Greasy or gloved hands push and pull the steel lever of a pump through this grip, with up to 265 N across it. The lever's end is a channel 15.5 mm wide and 22 mm high, with its two upper corners rounded to 5 mm. It reaches 93 mm into the grip from a shoulder, the datum, and its lower edge has 1 mm barbs at 18 and 48 mm. The middle of the hand lies 60 mm from the shoulder. On the shoulder's other side are moving links that must not pinch a finger. The grip goes on without adhesive, meets mineral grease and weather, and is wanted 2,000 times a year.

Nitrile rubber withstands the grease, and it stretches over the barbs and closes behind them. Plain nitrile cracks outdoors where it stays stretched, so the grip is moulded from a weather-resistant blend of nitrile and PVC. The pocket is 0.8 mm smaller than the lever's end in width and height, which holds the grip without adhesive.

The grip is 120 mm long, with solid rubber beyond the steel's end. It narrows from 33.5 to 30.5 mm and swells to 32.5 mm at the end, so the hand feels where it is. Where the steel ends, about 2 mm of rubber still covers the channel's corners. A flange 50 mm across and 5 mm thick stops the hand short of the links.

Thirteen rings and sixteen lengthwise grooves, 1 mm wide and up to 0.5 mm deep, give hold with grease on the glove. They are shallow enough for the rubber to leave a split mould, in which a core of the lever's section forms the pocket.

CAD program (FreeCAD, mm):

```python
"""Lever grip."""

import FreeCAD as App
import Part
from FreeCAD import Vector

EDGE = 0.5  # edge break
STRIP_T = 2
LEVER_W = 15.5
LEVER_R = 3
LEVER_UP = 15.5
LEVER_DOWN = 10.5
LEVER_L = 365
TANG_CUT = 4
GRIP_X, GRIP_Z, GRIP_L, GRIP_D, GRIP_WAIST, GRIP_END, GRIP_FLANGE, GRIP_FLANGE_T = 272, 3, 120, 33.5, 30.5, 32.5, 50, 5
GRID_START, GRID_PITCH, GRID_RINGS, GRID_LINES, GRID_W, GRID_DEPTH = 17, 7.2, 13, 16, 1, 0.5
GRIP_RECESS = [(24, GRIP_L), (22, GRIP_L - GRID_DEPTH), (0, GRIP_L - GRID_DEPTH)]
STRETCH = 0.8
Z_AXIS = Vector(0, 0, 1)


def profile(points, y=0):
    """A face from (x, z) points, parallel to the XZ plane"""
    corners = [Vector(x, y, z) for x, z in points]
    return Part.Face(Part.makePolygon(corners + corners[:1]))


def rims(shape, points):
    """The circular edges that start at the given (x, z) points"""
    return [e for e in shape.Edges if isinstance(e.Curve, Part.Circle)
            and any(e.Vertexes[0].Point.isEqual(Vector(x, 0, z), 1e-5) for x, z in points)]


def grip_pocket():
    """The room for the lever's tang"""
    width = LEVER_W - STRETCH
    height = LEVER_UP + LEVER_DOWN - TANG_CUT - STRETCH
    middle = (LEVER_UP - LEVER_DOWN + TANG_CUT) / 2 - GRIP_Z
    pocket = Part.makeBox(width, height, LEVER_L - GRIP_X, Vector(-width / 2, middle - height / 2, 0))
    for y, radius in ((middle + height / 2, LEVER_R + STRIP_T), (middle - height / 2, EDGE)):
        corners = [e for e in pocket.Edges if e.BoundBox.ZLength > 1 and abs(e.CenterOfMass.y - y) < 1e-3]
        pocket = pocket.makeFillet(radius, corners)
    return pocket


grid_end = GRID_START + (GRID_RINGS - 1) * GRID_PITCH
root, waist = (GRIP_D / 2, GRIP_FLANGE_T), (GRIP_WAIST / 2, grid_end + 2)


def floor(z):
    return root[0] + (waist[0] - root[0]) * (z - root[1]) / (waist[1] - root[1]) - GRID_DEPTH, z


# Body
flange_rims = [(GRIP_FLANGE / 2, 0), (GRIP_FLANGE / 2, GRIP_FLANGE_T)]
end_rim = (GRIP_END / 2, GRIP_L)
outline = profile([(0, 0), *flange_rims, root, waist, end_rim, *[(d / 2, z) for d, z in GRIP_RECESS]])
grip = outline.revolve(Vector(0, 0, 0), Z_AXIS, 360)
grip = grip.makeFillet(2, rims(grip, flange_rims + [end_rim]))
grip = grip.makeFillet(4, rims(grip, [root]))
# Turn the seam of the round faces into a lengthwise groove, so that it splits no pad of the grid
grip.rotate(Vector(0, 0, 0), Z_AXIS, 180 / GRID_LINES)

# Grooves around the grip
rings = []
for n in range(GRID_RINGS):
    r, z = floor(GRID_START + n * GRID_PITCH)
    base = Vector(0, 0, z - GRID_W / 2)
    rings.append(Part.makeCylinder(r + GRID_W, GRID_W, base).cut(Part.makeCylinder(r, GRID_W, base)))
grip = grip.cut(rings)

# Grooves along the grip
(r0, z0), (r1, z1) = floor(GRID_START), floor(grid_end)
line = profile([(r0 + 0.1, z0), (r0 + GRID_W, z0), (r1 + GRID_W, z1), (r1 + 0.1, z1)], -GRID_W / 2)
line = line.extrude(Vector(0, GRID_W, 0))
grip = grip.cut([line.rotated(Vector(0, 0, 0), Z_AXIS, (n + 0.5) * 360 / GRID_LINES) for n in range(GRID_LINES)])

grip = grip.cut(grip_pocket())

result = grip
Part.show(result)
```
